- Passes the drive to the output wheel of a micro servo, as its second-last reduction.
- Turns freely on a fixed 1 mm pin, at about 300 rpm. Heights are from the case's seam.
- Driven by a pinion: module 0.2, 11 teeth, 20°, shift +0.4, teeth from 0.6 to 2.4 mm.
- Drives a wheel: module 0.22, 30 teeth, 20°, shift −0.42, from 2.5 to 4.9 mm.
- Both mates share one axis, 4.4 mm from the pin.
- Another gear on the pin ends at 0.97 mm; the housing's ceiling is at 5.15 mm. The wheel below the driving pinion ends at 0.6 mm.
- The round room is 7.2 mm across at the seam and narrows slightly upward. It ends at 3.65 mm; from there to the ceiling, the gear must keep within 3.3 mm across.
- Torque at stall: 0.051 N m, either way.
- Grease lubrication.
- Quantity: 50,000 a year.

At 4.4 mm centres the mates fix 33 teeth for the wheel and 10 for the pinion. The wheel's tip is 6.84 mm, inside the 7.2 mm room, and the pinion's is 2.82 mm, inside the 3.3 mm above it. It sits from 1.0 to 2.1 mm, which leaves 0.4 mm to the wheels above and below.

The pinion decides the strength. With a shift of +0.42 its root is 1.81 mm across, so 0.40 mm of metal remains round the 1.01 mm bore. Its tooth load is about 41 N after friction. Over 2.4 mm of face, with a form factor near 0.3, that gives 41 / (2.4 × 0.22 × 0.3) = 259 MPa.

I make both as one piece, so no joint has to carry the torque. The pinion's teeth run right up to the wheel, where a hob couldn't run out, and metal injection moulding forms them there. The bore is reamed after sintering, and the 42CrMo4 is hardened to 50 HRC for the flanks. At 4 mm long, the bore spans both meshes and keeps the gear from tilting.

CAD program (FreeCAD, mm):

```python
"""Gear 4. Its wheel's underside is at z = 0, which lies 1 mm above the case's seam."""

import math
import FreeCAD as App
import Part
from FreeCAD import Vector


class Gear:
    def __init__(self, module, teeth, shift, thinned=0.005, addendum=1, dedendum=1.3, angle=20):
        self.module = module
        self.teeth = teeth
        self.shift = shift
        self.thinned = thinned  # mm off the teeth, for backlash
        self.addendum = addendum
        self.dedendum = dedendum
        self.angle = angle


WHEEL_2 = Gear(0.15, 45, -0.4, 0.02)
PINION_2, WHEEL_3 = Gear(0.16, 13, 0.35), Gear(0.16, 42, -0.35, 0.02)
PINION_3, WHEEL_4 = Gear(0.2, 11, 0.4), Gear(0.2, 33, -0.4, 0.015)
PINION_4, OUTPUT_WHEEL = Gear(0.22, 10, 0.42), Gear(0.22, 30, -0.42, 0.01)


def centres(pinion, wheel):
    return pinion.module * (pinion.teeth + wheel.teeth) / 2


def tip_d(gear):
    return gear.module * (gear.teeth + 2 * gear.addendum + 2 * gear.shift)


OUTPUT_X = 5.4
PIN_A_X = OUTPUT_X - centres(PINION_4, OUTPUT_WHEEL)
RUN_FIT = 0.01
LEAD_IN = 0.1
WHEEL_GAP = 0.4  # between wheels that lie over each other, more than their end play
PIN_A_D = 1
SPINDLE_BORE = 1.2


class Cluster:
    """A double gear; z is its wheel's flat side."""

    def __init__(self, x, z, wheel, face, pinion, length, bore, driven_from, drives_toward):
        self.x = x
        self.z = z
        self.wheel = wheel
        self.face = face
        self.pinion = pinion
        self.length = length
        self.bore = bore
        self.driven_from = driven_from
        self.drives_toward = drives_toward


GEAR_2 = Cluster(PIN_A_X, -1.1, WHEEL_2, 0.6, PINION_2, 2.07, PIN_A_D + RUN_FIT, 180, 0)
GEAR_3 = Cluster(OUTPUT_X, GEAR_2.z + GEAR_2.face + WHEEL_GAP, WHEEL_3, 0.7, PINION_3, 2.5, SPINDLE_BORE, 180, 180)
GEAR_4 = Cluster(PIN_A_X, GEAR_3.z + GEAR_3.face + WHEEL_GAP, WHEEL_4, 1.1, PINION_4, 4, PIN_A_D + RUN_FIT, 0, 0)


def turned(profile):
    """A half section of (radius, height), to be revolved about Z."""
    points = [Vector(r, 0, h) for r, h in profile]
    return Part.Face(Part.makePolygon(points + points[:1]))


def tooth_gaps(gear, z=0, tooth_at=0):
    """The gaps between involute teeth, each with one round for its root; one tooth points to the angle tooth_at."""
    m, angle = gear.module, math.radians(gear.angle)
    pitch_r = m * gear.teeth / 2
    base_r, root_r, out_r = pitch_r * math.cos(angle), pitch_r - m * (gear.dedendum - gear.shift), tip_d(gear) / 2 + m / 20
    thick = m * (math.pi / 2 + 2 * gear.shift * math.tan(angle)) - gear.thinned

    def pressure(r):
        return math.acos(base_r / max(r, base_r))

    def flank(r, side):
        turn = side * (math.pi / gear.teeth - thick / 2 / pitch_r - math.tan(angle) + angle + math.tan(pressure(r)) - pressure(r))
        return Vector(r * math.cos(turn), r * math.sin(turn), 0)

    def floor(r):
        """The lowest point of the round that touches both flanks at r."""
        p = flank(r, 1)
        lean = math.atan2(p.y, p.x) + pressure(r)
        return p.x - p.y * (1 - math.sin(lean)) / math.cos(lean)

    form_r = root_r
    for _ in range(30):
        form_r += root_r - floor(form_r)
    start = max(base_r, form_r)
    radii = [start + (out_r - start) * (k / 4) ** 2 for k in range(5)]
    outside = Vector(out_r + m, 0, 0)
    edges = [Part.Arc(flank(form_r, -1), Vector(root_r, 0, 0), flank(form_r, 1)).toShape()]
    for side in (-1, 1):
        edges.append(Part.Arc(*[flank(r, side) for r in radii[:3]]).toShape())
        edges.append(Part.Arc(*[flank(r, side) for r in radii[2:]]).toShape())
        if form_r < base_r:
            edges.append(Part.LineSegment(flank(form_r, side), flank(base_r, side)).toShape())
        edges.append(Part.LineSegment(flank(out_r, side), outside).toShape())
    gap = Part.Face(Part.Wire(Part.sortEdges(edges)[0]))
    gap.translate(Vector(0, 0, z))
    return [gap.rotated(Vector(0, 0, 0), Vector(0, 0, 1), tooth_at + (k + 0.5) * 360 / gear.teeth) for k in range(gear.teeth)]


gear = GEAR_4
cored = 0
SEAM_AT = 54  # an angle where the wheel and the pinion both have a gap, so that no tooth tip is split

bore, mouth, rim, tip, top = (cored or gear.bore) / 2, gear.bore / 2 + LEAD_IN, tip_d(gear.wheel) / 2, tip_d(gear.pinion) / 2, gear.length
entry = [(bore, 0)] if cored else [(bore, LEAD_IN), (mouth, 0)]
section = turned([*entry, (rim, 0), (rim, gear.face), (tip, gear.face), (tip, top - LEAD_IN), (tip - LEAD_IN, top), (mouth, top), (bore, top - mouth + bore)])
section.rotate(Vector(0, 0, 0), Vector(0, 0, 1), SEAM_AT)
part = section.revolve(Vector(0, 0, 0), Vector(0, 0, 1), 360)
wheel_gaps = tooth_gaps(gear.wheel, 0, gear.driven_from + 180 / gear.wheel.teeth)
part = part.cut([gap.extrude(Vector(0, 0, gear.face)) for gap in wheel_gaps])
pinion_gaps = tooth_gaps(gear.pinion, gear.face, gear.drives_toward)
part = part.cut([gap.extrude(Vector(0, 0, top - gear.face)) for gap in pinion_gaps])

result = part.removeSplitter()
Part.show(result)
```
